The ratings and safety marks of a server power supply have to stay readable on its steel cover for the unit's life.
- Print area needed: at least 55 x 85 mm.
- Datum: x from the cover's centre line, y from its inner edge. The flat area runs from y 9 to 150 mm and ends at x 41 mm on the right. On the left another label ends at x −23.4 mm.
- A serial label will lap the left edge as far as x −22 mm, between y 35 and 59 mm.
- The cover slides into a bay under a roof 1.9 mm above it, so edges must not lift.
- The cover gets warm in use.
- Quantity: 300,000 a year.

A flat printed area that must survive warmth and sliding calls for self-adhesive polyester film. At 0.1 mm it takes up little of the 1.9 mm under the roof. It is cut with a steel-rule die, which suits a plain outline.

The label is 60.8 x 95.5 mm, so the print area keeps a margin of almost 3 mm at the sides and 5 mm at the ends. It lies from x −22.6 to 38.2 mm and from y 28.5 to 124 mm. That leaves 0.8 mm to the label on the left and about 3 mm to the end of the flat on the right. The serial label covers only 0.6 mm of its edge, inside the unprinted margin.

The corners have a 2 mm radius, because a sharp corner is where a label starts to peel.

CAD program (OpenSCAD, mm):

```openscad
// Rating label.

$fn = 96;

label_t = 0.1;
r = 2;

// extents of the label: u along x, v along y
u0 = -22.6;
u1 = 38.2;
v0 = 28.5;
v1 = 124;

module rating_label() {
    translate([(u0 + u1) / 2, (v0 + v1) / 2])
        linear_extrude(label_t)
            offset(r)
                square([u1 - u0 - 2 * r, v1 - v0 - 2 * r], center = true);
}

rating_label();
```
